A steered drive wheel throws water and dirt from mopped floors, and this guard keeps it off the power electronics around the wheel. Everything that swivels with the wheel stays within 116 mm of the steering axis up to 168 mm above the floor; from there, bolted lugs sweep out to 120 mm. Outside, the steering motor comes as near as 124 mm. The guard stands on a 2 mm steel floor pan, whose top is 23 mm above the ground and which has a round hole of 238 mm on the same axis. It carries no load except splashes and cable ties brushing past. 200 are needed yearly.

The space is a ring only 8 mm wide, between 116 and 124 mm from the steering axis. A plain cylinder with an inner radius of 119 and a 1.5 mm wall uses it with about 3 mm free on each side.

It stands 143 mm tall, from the pan at 23 mm to 166 mm, and so passes 2 mm under the swinging lugs. Going higher would need a larger radius, and leave little over 1 mm free on each side.

S235 strip is enough, as nothing loads it, and it welds to the steel pan. The strip is about 752 mm long, rolled to a ring. Its bore matches the pan's hole, so there is no ledge inside to collect dirt. It has no holes or flanges.

The part in build123d (millimetres):

```python
"""Mudguard. It stands round the swivelling wheel, and keeps what the tyre throws off from the power gear. Its foot, on the pan's top 23 above the ground, is z = 0."""

from build123d import *

PAN_Z = 21
PAN_T = 2
MUDGUARD_R, MUDGUARD_T, MUDGUARD_TOP = 119, 1.5, 166
PAN_TOP = PAN_Z + PAN_T


def turned(profile):
    """A round piece about z from its half section, (radius, z) point by point."""
    with BuildPart(mode=Mode.PRIVATE) as piece:
        with BuildSketch(Plane.XZ):
            Polygon(*profile, align=None)
        revolve(axis=Axis.Z)
    return piece.part


def tube(bore, outside, length, start=0, edge=0.3):
    """A plain ring with its outer edges broken."""
    r, end = outside / 2, start + length
    rim = [(r - edge, start), (r, start + edge), (r, end - edge), (r - edge, end)] if edge else [(r, start), (r, end)]
    return turned([(bore / 2, start), *rim, (bore / 2, end)])


with BuildPart() as guard:
    add(tube(2 * MUDGUARD_R, 2 * (MUDGUARD_R + MUDGUARD_T), MUDGUARD_TOP - PAN_TOP, edge=0))

result = guard.part
```
